The owner lifts this filter basket out of a pool cleaner by hand, with 3 L or 3 kg of wet leaves and sand in it, and it must keep back 0.2 mm grains at 13 m³/h. From the centre of the inlet duct's top, which is 160 x 21 mm inside and 164.4 x 25.4 mm outside, less over its last 3 mm: the bay is 247 mm wide with its floor 129.5 mm down, the well's rear wall is 89 to 100 mm behind, two rests, from 106 mm to each side outward, are 107 mm behind and 77 mm up, and the pump's 80 mm tube begins 130 mm behind. A flap 172 mm wide turns on a 3 mm rod, 190 mm long, 18.5 mm behind and 7.5 mm up; a soft seal with a 1.7 mm groove presses on round the top, on a loop 219 x 158.5 mm that begins 35.5 mm in front. Yearly need: 20,000.

Fine mesh can't carry 3 kg, so a stiff frame has to. I mould a PP basket with 2 mm walls round six mesh panels laid on the core; four slides shut on them at the windows. The windows total about 540 cm², which keeps the flow through them near 0.07 m/s.

The basket hangs down behind the duct and tapers toward the bottom, so it draws from the mould and drops easily into the bay. It holds 2.9 L to the rim, and the space under the lid adds the rest.

Under the shelf a socket fits over the duct with 0.5 mm around it. Fins below flare by 6.5 mm and guide a basket that is lowered askew.

Two finger loops pass either side of the pump's tube, each on two ribs 11 mm deep. They lie about 110 mm behind the load's centre, though, so 3 kg held by them alone tips the basket forward with 3.3 N·m and can spill. A bail therefore carries it from above that centre: a separate piece of 4 mm hard-drawn stainless wire, 60 mm high and 196 mm wide. It turns in 4.1 mm holes in the side walls, 45 mm behind the duct's centre and 71 mm up, and folds down into the mouth. The gap round the wire is 0.1 mm at most, so 0.2 mm grains stay in. The bail's ends stand out 8 mm beyond the walls, because 3 kg can bend it enough to draw each in by 2 mm. An upright band, 2 mm thick, grips the seal's groove. The rod's holes are 2.92 mm, so a knurled end holds.

The part in CadQuery (millimetres):

```python
"""Canister. x runs to the left, y to the rear, z up; the centre of the inlet duct's top is at (0, -87, 163)."""

import math
import cadquery as cq

WALL = 2.5
DRAFT = 1
FINE = 0.6  # draft of deep faces and of seats
SIDES = (1, -1)  # left, right
INLET_Y = -87
BAY_LOW = 33.5
CAN_WALL, CAN_TOP, SHELF_Z, KINK_Z = 2, 242.5, 165, 120
CAN_FLOOR = BAY_LOW + 0.5 + CAN_WALL
CAN_SIDE = [(102, CAN_TOP), (89, SHELF_Z), (67, CAN_FLOOR)]
CAN_REAR = [(28, CAN_TOP), (-2, KINK_Z), (-46, CAN_FLOOR)]
CAN_FRONT = [(-66, SHELF_Z), (-54, CAN_FLOOR)]
CAN_BROW = [(-113, CAN_TOP), (-108, SHELF_Z)]
REAR_WINDOW = [(5.5, 228), (90, 228), (72, KINK_Z), (60, 51), (5.5, 51)]
FRONT_WINDOW = [(5.5, 148), (75, 148), (62, 62), (5.5, 62)]
UPPER_WINDOW = [(17, 228), (5, 178), (-102, 178), (-106, 228)]
LOWER_WINDOW = [(0, 156), (-9, KINK_Z), (-41, 58), (-49, 58), (-58, 156)]
MESH_T, MESH_LAP, KINK_R = 0.3, 2.5, 20
SEAL_X = 109.5
SEAL_FRONT = -122.5
SEAL_REAR = 36
SEAL_R = 9.5
FLAP_AXIS = (-68.5, 170.5)
FLAP_X = 86
FLAP_ROD_SEAT = 2.92
BAIL_AXIS, BAIL_HOLE = (-42, 234), 4.1  # y, z above the load's centre; for 4 mm wire, with a gap too small for the grains
DUCT_X, DUCT_Y = 80, 10.5  # half sizes of the inlet channel's mouth
FUNNEL_W, FUNNEL_H = 6.5, 20  # fins under the canister's socket lead it onto that mouth


def lean(height, draft=DRAFT):
    return abs(height) * math.tan(math.radians(draft))


def on_line(points, z):
    """Where a profile of (u, z) points, listed downward, stands at height z."""
    (u0, z0), (u1, z1) = next(((a, b) for a, b in zip(points, points[1:]) if z >= b[1]), points[-2:])
    return u0 + (u1 - u0) * (z - z0) / (z1 - z0)


def mirrored(points):
    """A half outline and its mirror image, as one."""
    return list(points) + [(-u, v) for u, v in points[::-1] if abs(u) > 1e-6]


def grown(points, by):
    """A polygon with every side moved outward."""
    turn = math.copysign(1, sum(a[0] * b[1] - b[0] * a[1] for a, b in zip(points, points[1:] + points[:1])))
    out = []
    for a, b, c in zip(points[-1:] + points[:-1], points, points[1:] + points[:1]):
        m, n = (cq.Vector(q[1] - p[1], p[0] - q[0], 0).normalized() * turn for p, q in ((a, b), (b, c)))
        move = (m + n) * (by / (1 + m.dot(n)))
        out.append((b[0] + move.x, b[1] + move.y))
    return out


def outline(points, along="Z", level=0, r=0):
    """A flat face square to an axis; r rounds all its corners, or each by its own radius."""
    axis = "XYZ".index(along)
    spots = [cq.Vector(*p[:axis], level, *p[axis:]) for p in points]
    face = cq.Face.makeFromWires(cq.Wire.makePolygon(spots, close=True))
    for corner, radius in zip(spots, r if isinstance(r, (list, tuple)) else [r] * len(spots)):
        if radius:
            nearest = min(face.Vertices(), key=lambda v: (v.Center() - corner).Length)
            face = face.fillet2D(radius, [nearest])
    return face


def ruled_loft(*faces):
    return cq.Workplane(obj=cq.Solid.makeLoft([face.outerWire() for face in faces], True))


def Prism(points, root, tip, along="Z", draft=DRAFT, r=0):
    """An outline drawn out along an axis from root to tip, narrowing by the draft."""
    first = outline(points, along, root, r)
    if draft:
        less = lean(tip - root, draft)
        return ruled_loft(first, outline(grown(list(points), -less), along, tip, r and r - less))
    way = cq.Vector(*[tip - root if axis == along else 0 for axis in "XYZ"])
    return cq.Workplane(obj=cq.Solid.extrudeLinear(first, way))


def Rib(x, y, z, draft=DRAFT, r=0):
    """A drafted block between two values of each coordinate; those of z are root and tip."""
    (x0, x1), (y0, y1) = sorted(x), sorted(y)
    return Prism([(x0, y0), (x1, y0), (x1, y1), (x0, y1)], *z, draft=draft, r=r)


def span(middle, half):
    return middle - half, middle + half


def seal_line(by, z):
    """The line of the canister's seal, grown outward; its front and rear are slightly bowed."""
    x, front, rear = SEAL_X + by, SEAL_FRONT - by, SEAL_REAR + by
    line = (
        cq.Workplane("XY", origin=(0, 0, z))
        .moveTo(-x, front + 2)
        .threePointArc((0, front), (x, front + 2))
        .lineTo(x, rear - 2)
        .threePointArc((0, rear), (-x, rear - 2))
        .close()
    )
    face = cq.Face.makeFromWires(line.val())
    return face.fillet2D(SEAL_R + by, face.Vertices())


def SealBand(half, root, tip):
    """A drafted band along the seal's line, half wide to each side at its root."""
    end = half - lean(tip - root)
    outer = ruled_loft(seal_line(half, root), seal_line(end, tip))
    return outer.cut(ruled_loft(seal_line(-half, root), seal_line(-end, tip)))


def basket(by=0, top=CAN_TOP + 10):
    """The inside of the canister, grown by a wall."""
    over = lambda line: (on_line(line, CAN_TOP + 20), CAN_TOP + 20)
    across = grown(mirrored([over(CAN_SIDE), *CAN_SIDE[1:]]), by)
    profile = grown([over(CAN_REAR), *CAN_REAR[1:], *CAN_FRONT[::-1], CAN_BROW[1], over(CAN_BROW)], by)
    return (
        Prism(across, -200, 200, "Y", 0)
        .intersect(Prism(profile, -200, 200, "X", 0, [0, KINK_R + by, 0, 0, 0, 0, 0]))
        .cut(Rib((-200, 200), (-200, 200), (top, 300), draft=0))
    )


def mesh_outline(window):
    """The mesh behind a pair of windows, with its lap."""
    return grown(mirrored(window[1:-1]), MESH_LAP)


def wall_plane(edge, side=0):
    """The middle plane of the mesh on a wall of the canister; its y runs up the wall from the wall's top. side 0 is the front wall."""
    (u0, z0), (u1, z1) = edge
    if side:
        top, up, along = cq.Vector(side * u0, 0, z0), cq.Vector(side * (u0 - u1), 0, z0 - z1), cq.Vector(0, 1, 0)
    else:
        top, up, along = cq.Vector(0, u0, z0), cq.Vector(0, u0 - u1, z0 - z1), cq.Vector(1, 0, 0)
    normal = along.cross(up.normalized())
    return cq.Plane(top + normal * ((side or 1) * MESH_T / 2), along, normal)


def laid_flat(points, edge):
    (u0, z0), (u1, z1) = edge
    return [(u, (z - z0) * math.hypot(u0 - u1, z0 - z1) / (z0 - z1)) for u, z in points]


def flat_mesh(points, edge, side=0):
    flat = laid_flat(points, edge)
    panel = cq.Sketch().polygon(flat + flat[:1]).vertices().fillet(1)
    return cq.Workplane(wall_plane(edge, side)).workplane(offset=-MESH_T / 2).placeSketch(panel).extrude(MESH_T)


def make_rear_mesh():
    return basket(MESH_T).cut(basket()).intersect(Prism(mesh_outline(REAR_WINDOW), CAN_REAR[-1][0], 60, "Y", 0))


def meshes():
    """The six panels where they lie in the canister."""
    panels = [make_rear_mesh(), flat_mesh(mesh_outline(FRONT_WINDOW), CAN_FRONT)]
    for side in SIDES:
        panels.append(flat_mesh(grown(UPPER_WINDOW, MESH_LAP), CAN_SIDE[:2], side))
        panels.append(flat_mesh(grown(LOWER_WINDOW, MESH_LAP), CAN_SIDE[1:], side))
    return panels


def windows():
    """The windows of all walls, as blocks that run outward from inside the canister."""
    blocks = []
    for side in SIDES:
        for window in (UPPER_WINDOW, LOWER_WINDOW):
            blocks.append(Prism(window, side * 60, side * 250, "X", 0, 1.5))
        for window, end in ((REAR_WINDOW, 250), (FRONT_WINDOW, -250)):
            blocks.append(Prism([(side * x, z) for x, z in window], -50, end, "Y", 0, 1.5))
    return blocks


rim, x, y, mouth = CAN_TOP - WALL, DUCT_X + 2.7, DUCT_Y + 2.7, SHELF_Z - 6

# socket for the inlet channel
fin, low = FUNNEL_W + 1.8, (SHELF_Z - 1, mouth - FUNNEL_H)
socket = Rib(span(0, x + 1.9), span(INLET_Y, y + 1.9), (SHELF_Z - 1, SHELF_Z - 9), r=8.6)
socket = socket.union(Rib(span(0, x + fin - 0.3), span(INLET_Y, 1.1), low, draft=FINE))
for at in (0, *span(0, DUCT_X - 2)):
    socket = socket.union(Rib(span(at, 1.1), (INLET_Y - y - fin, CAN_FRONT[0][0] + 2), low, draft=FINE))
funnel = [
    outline(mirrored([(x + by, INLET_Y - y - by), (x + by, INLET_Y + y + by)]), "Z", z, 6.7)
    for by, z in ((FUNNEL_W, mouth - FUNNEL_H), (0, mouth), (-0.1, SHELF_Z - CAN_WALL))
]
socket = socket.cut(ruled_loft(*funnel))

canister = basket(CAN_WALL, rim + 1).union(ruled_loft(seal_line(3, rim), seal_line(2.95, CAN_TOP)))
for side in SIDES:  # finger loops
    loop = [(side * u, v) for u, v in ((44, 30), (105, 30), (105, 93), (52, 93))]
    opening = [(side * u, v) for u, v in ((55, 56), (98, 56), (98, 85), (58, 85))]
    canister = canister.union(Prism(loop, rim, CAN_TOP, draft=0, r=[0, 0, 11, 11]))
    canister = canister.cut(Prism(opening, rim - 1, CAN_TOP + 1, draft=0, r=7))
    for at in (53.5, 100.5):  # ribs under them
        canister = canister.union(Rib(span(side * at, 1), (24, 84), (rim + 0.5, rim - 11)))
    boss = cq.Solid.makeCone(4, 4 - lean(7), 7, cq.Vector(side * (FLAP_X + 2), *FLAP_AXIS), cq.Vector(side, 0, 0))
    canister = canister.union(cq.Workplane(obj=boss))
canister = canister.union(SealBand(1, CAN_TOP - 0.5, CAN_TOP + 3.5)).union(socket).cut(basket())

for side in SIDES:  # cheeks of the flap
    canister = canister.union(
        Rib(
            (side * (FLAP_X + 0.2), side * (FLAP_X + 4.4)),
            (FLAP_AXIS[0] - 4, CAN_FRONT[0][0] - 0.1),
            (SHELF_Z - 0.5, FLAP_AXIS[1] + 3.5),
        )
    )

# the middle bar closes over the mesh
bar = Rib(span(0, REAR_WINDOW[0][0]), (CAN_FRONT[0][0] - 0.2, 50), (CAN_FLOOR - 1, CAN_TOP - 6), draft=0)
canister = canister.union(basket(MESH_T).cut(basket(-1)).intersect(bar))

canister = canister.cut(Rib(span(0, DUCT_X), span(INLET_Y, DUCT_Y), (SHELF_Z - 4, SHELF_Z + 1), draft=0, r=4))
for tool in windows() + meshes():
    canister = canister.cut(tool)
for axis, d in ((FLAP_AXIS, FLAP_ROD_SEAT), (BAIL_AXIS, BAIL_HOLE)):  # the flap's rod sits here, and the bail turns here
    canister = canister.cut(cq.Workplane("YZ", origin=(-120, 0, 0)).moveTo(*axis).circle(d / 2).extrude(240))

result = canister
```
